- Ties a robot's right shoulder drive to its torso frame. Datum: midway between the hip axes; x to the robot's left, y back, z up (mm).
- Shoulder drive: mounting face at x −41.5, looking outward. Holes for 2 mm screws, with heads 1.5 high, at (y, z) = (2, 46.5), (9, 34) and (−5, 34). Its hub, 19 across, turns about y 2, z 61.
- Frame: two plates with inner faces at y ±20.5. Clearance holes for M2 × 4 screws from outside, at (x, z) = (−35.5, 34.5) and (−30.5, 39.5) in each; the plates are 1.5 thick.
- Hip drives fill the space below z 30. The body cover's inside is at x −45.
- Loads: 1.27 N·m about x when the drive stalls; 0.21 N·m about y from the outstretched arm with a 50 g prop; 1.5 N·m about y when the outstretched hand is blocked and the drive that lifts the arm sideways stalls.
- Sheet in this product: 1.5 thick.
- Needed: 10,000 a year.

The drive's face looks sideways and the frame's faces look fore and aft, so a U of sheet joins them. Its web lies on the drive and its two flanges lie inside the plates. It is 5052-H32, stamped and bent with an inside radius equal to the sheet, 1.5 mm.

At a stall the flanges, 41 mm apart, take 1.27 / 0.041 = 31 N each, shared by two screws. The flange holes have inward collars, so the 2.5 mm of screw that passes the plate finds thread all the way.

The U is only 12.4 mm high and starts at z 30.6, above the hip drives. A tongue 13 mm wide rises from the web to the upper drive screw and ends at z 50, below the hub. The arm's weight presses there with 0.21 / 0.0125 = 17 N, 3.5 mm above the web. That bends the tongue to about 12 MPa, or under 20 if the push lands at its end. With the hand blocked and the lifting drive stalled, the push grows to 1.5 / 0.0125 = 120 N and the stress to about 86 MPa, or 135 at the end. The drive sits 2 mm off the web's middle, so the nearer side of the web takes 22.5 / 41 = 55% of the 1.5 N·m, or 0.82 N·m, and is twisted to about 96 MPa in shear. 5052-H32 yields at about 190 MPa, or 110 in shear, so both hold. The two screws of that flange, 7.1 mm apart, then take 0.82 / 0.0071 = 115 N each. On a core of 1.8 mm² that is 64 MPa in shear, which steel screws bear easily.

The model, in build123d:

```python
"""Right shoulder bracket."""

import math
from build123d import *

SEAM_Y = 2
SHOULDER_Z = 61
FACE = 20.5
TIP_HOLE, TAIL_HOLES = (14.5, 0), [(27, 7), (27, -7)]
T, BEND_R = 1.5, 1.5
CLEAR = 2.2
M2 = 2
COLLAR_D, COLLAR_H = M2 + T, 1          # each tapped hole has an extruded collar
OUTSIDE = FACE + T
SHOULDER_SERVO_X = 21
BRACKET_HOLES = [(35.5, 34.5), (30.5, 39.5)]    # (x, z) in the torso plates


def at(axis, level, u, v):
    """The point (u, v) across an axis: (y, z) for X, (x, z) for Y, (x, y) for Z."""
    return Vector({"X": (level, u, v), "Y": (u, level, v), "Z": (u, v, level)}[axis])


def outline(axis, level, points, grow=0.0):
    """A closed wire through corners (u, v) or (u, v, radius), moved outward by grow."""
    flat = [Vector(p[0], p[1]) for p in points]
    hand = math.copysign(1, sum(a.cross(b).Z for a, b in zip(flat, flat[1:] + flat[:1])))
    corners = []
    for k, p in enumerate(flat):
        a, b = (flat[k - 1] - p).normalized(), (flat[(k + 1) % len(flat)] - p).normalized()
        half, middle = math.radians(a.get_angle(b)) / 2, (a + b).normalized()
        convex = math.copysign(1, b.cross(a).Z * hand)
        p = p - middle * (convex * grow / math.sin(half))
        r = max(points[k][2] + convex * grow, 0.1) if len(points[k]) > 2 and points[k][2] else 0
        spots = [p + a * (r / math.tan(half)), p + middle * (r / math.sin(half) - r), p + b * (r / math.tan(half))] if r else [p]
        corners.append([at(axis, level, s.X, s.Y) for s in spots])
    edges = []
    for c, following in zip(corners, corners[1:] + corners[:1]):
        edges += [Edge.make_three_point_arc(*c)] if len(c) > 1 else []
        edges += [Edge.make_line(c[-1], following[0])] if (c[-1] - following[0]).length > 1e-6 else []
    return Wire(edges)


def prism(axis, start, end, points, draft=0.0, grow=0.0):
    """The outline drawn out along an axis; with draft it narrows from start to end."""
    first = outline(axis, start, points, grow)
    if not draft:
        return Solid.extrude(Face(first), at(axis, end - start, 0, 0))
    return Solid.make_loft([first, outline(axis, end, points, grow - abs(end - start) * math.tan(math.radians(draft)))], ruled=True)


def box(u0, u1, v0, v1, r=0):
    return [(u0, v0, r), (u1, v0, r), (u1, v1, r), (u0, v1, r)]


def post(axis, start, end, place, d, draft=0.0):
    """A pin, boss or hole, d across at start; with draft it narrows toward end."""
    plane, length = Plane(at(axis, start, *place[:2]), z_dir=at(axis, end - start, 0, 0)), abs(end - start)
    if not draft:
        return Solid.make_cylinder(d / 2, length, plane)
    return Solid.make_cone(d / 2, d / 2 - length * math.tan(math.radians(draft)), length, plane)


def collars(axis, level, out, places):
    """The collars on a sheet's face at that level."""
    return [post(axis, level - out * 0.1, level + out * COLLAR_H, p, COLLAR_D) for p in places]


def cut(*shapes):
    add(list(shapes), mode=Mode.SUBTRACT)


def keep(shape):
    add(shape, mode=Mode.INTERSECT)


def channel(tip, back, half):
    """The section of a U: its legs reach to tip, the outside of its web lies at back, its outside width is 2 x half."""
    way = math.copysign(T, back - tip)
    return [(tip, half), (back, half, BEND_R + T), (back, -half, BEND_R + T), (tip, -half), (tip, T - half), (back - way, T - half, BEND_R), (back - way, half - T, BEND_R), (tip, half - T)]


CASE_HOLES = [TIP_HOLE, *TAIL_HOLES]
BRACKET_X, BRACKET_TIP, BRACKET_Z, TONGUE = SHOULDER_SERVO_X + OUTSIDE, 27, (30.6, 43), 6.5
BRACKET_CASE_HOLES = [(SEAM_Y + y, SHOULDER_Z - x) for x, y in CASE_HOLES]


def make_left_shoulder_bracket():
    with BuildPart() as bracket:
        add(prism("Z", *BRACKET_Z, channel(BRACKET_TIP, BRACKET_X, FACE)))
        keep(prism("Y", -30, 30, box(BRACKET_TIP, 60, *BRACKET_Z, 1.5)))
        add(prism("X", BRACKET_X - T, BRACKET_X, box(SEAM_Y - TONGUE, SEAM_Y + TONGUE, 38, SHOULDER_Z - 11, 1.5)))
        add([c for s in (-1, 1) for c in collars("Y", s * (FACE - T), -s, BRACKET_HOLES)])
        cut(*[post("X", 35, 50, p, CLEAR) for p in BRACKET_CASE_HOLES], *[post("Y", -30, 30, p, M2) for p in BRACKET_HOLES])
    return bracket.part


result = mirror(make_left_shoulder_bracket(), Plane.YZ)
```
